- Visible cover in the middle of a pool cleaner's front wheel. It turns with the wheel and keeps fingers and leaves out of the spokes.
- Z runs outward along the axle.
- Wheel: a ring of eight fingers, 51.2 mm across outside, ending at Z 55.6. Four have barbs, 52.2 mm across, starting at Z 45.2.
- A fixed side cover surrounds the disc with a round recess: 135 mm across at its edge, which lies at Z 55 ahead of the axle and rises to Z 58 behind it, and slightly narrower at its floor at Z 52.5. A 64 mm hole in that floor is free for the joint to the wheel.
- The wheel can tilt by 0.45 mm in 30 mm and slide 0.3 mm inward.
- Must come off by hand for service.
- Sun, chlorine and knocks against pool walls; 40,000 a year.

This piece turns inside a fixed one, so clearance comes first. At 66 mm radius the tilt moves the edge by 66 x 0.45 / 30 = 1.0 mm, and the slide adds 0.3 mm. I leave 1.5 mm under the skirt and about 1.4 mm round it.

ASA keeps its colour in the sun. The face is 2.2 mm thick, with a raised outer band and a turned-down skirt that stiffen it. Three pairs of low bars and some fine rings mark the turning.

A sleeve on the back passes through the cover's hole and over the wheel's fingers. Its inward bead, 51.5 mm across, slips behind the barbs with 0.35 mm of overlap. The mould's core is 52.5 mm across behind the bead, so to strip off it the sleeve must stretch by 0.5 / 25.75 = 1.9 %. Warm ASA bears that, and no slide is needed if the steel round the sleeve lets go first.

For hand and mould alike, the bead's shoulder rises 0.5 mm in 0.5 mm, 45 degrees from the axis. With a friction of 0.2 the pull is 1.5 times the force that spreads the joint. A shoulder only 0.23 mm long would stand at 65 degrees: the pull would be 4.2 times that force, and with a friction of 0.46 it would lock.

The part in CadQuery (millimetres):

```python
"""Wheel disc."""

import cadquery as cq

RIB_ROOT = 0.8
SNAP_R = 26
SNAP_MOUTH = 42
SNAP_BEAD = 45.2
DISC_R, DISC_FACE, DISC_RIM = 66, 57.8, 59.8
DISC_GAP = 1.5  # round and under the disc's skirt, since the wheel leans under load


def turned(*profile):
    """A profile of (radius, z) or (radius, z, rounding), revolved about Z."""
    corners = [p[:2] for p in profile]
    sketch = cq.Sketch().polygon(corners + corners[:1])
    for r, z, rounding in [p for p in profile if p[2:]]:
        sketch = sketch.reset().vertices(cq.selectors.NearestToPointSelector((r, z, 0))).fillet(rounding)
    return cq.Workplane("XZ").placeSketch(sketch.reset()).revolve(360, (0, 0, 0), (0, 1, 0))


def disc_sleeve(root):
    """The shoulder behind its bead rises at 45 degrees, so that it lets go of the wheel's barbs and the mould's core."""
    return turned((SNAP_R + 3.5, root + 1), (SNAP_R + 3.5, root), (SNAP_R + 2.3, root, RIB_ROOT), (SNAP_R + 2.1, SNAP_MOUTH), (SNAP_R + 0.5, SNAP_MOUTH), (SNAP_R - 0.25, SNAP_BEAD - 1.4), (SNAP_R - 0.25, SNAP_BEAD - 0.52), (SNAP_R + 0.25, SNAP_BEAD - 0.02),
                  (SNAP_R + 0.12, root, RIB_ROOT), (SNAP_R - 1, root), (SNAP_R - 1, root + 1))


COVER_RECESS = 52.5

back = DISC_FACE - 2.2
disc = turned((0, DISC_FACE - 0.2), (11, DISC_FACE + 1.4), (17.5, DISC_FACE + 1.4), (18.5, DISC_FACE), (57.5, DISC_FACE, 3), (61, DISC_RIM, 2), (DISC_R - 0.3, DISC_RIM, 2.5), (DISC_R, COVER_RECESS + DISC_GAP),
              (DISC_R - 2.1, COVER_RECESS + DISC_GAP), (DISC_R - 2.4, DISC_RIM - 2.2, 1), (61.8, DISC_RIM - 2.2), (58.4, back), (17, back), (16, back + 1.3), (11, back + 1.3), (0, back - 0.2))
disc = disc.union(disc_sleeve(back))

for r in (3, 5.2, 7.4, 9.6):  # rings in the hub's cone
    face = DISC_FACE - 0.2 + 1.6 * r / 11
    disc = disc.cut(turned((r - 0.9, face + 0.3), (r, face - 0.3), (r + 0.9, face + 0.3)))

ribs = (
    cq.Workplane("XY", origin=(0, 0, DISC_FACE - 0.2))
    .placeSketch(cq.Sketch().push([(43, -2.3), (43, 2.3)]).rect(36, 3).reset().vertices().fillet(1.2).reset())
    .extrude(DISC_RIM - 0.5 - (DISC_FACE - 0.2), taper=12)
)
for angle in (0, 120, 240):
    disc = disc.union(ribs.rotate((0, 0, 0), (0, 0, 1), angle))

result = disc
```
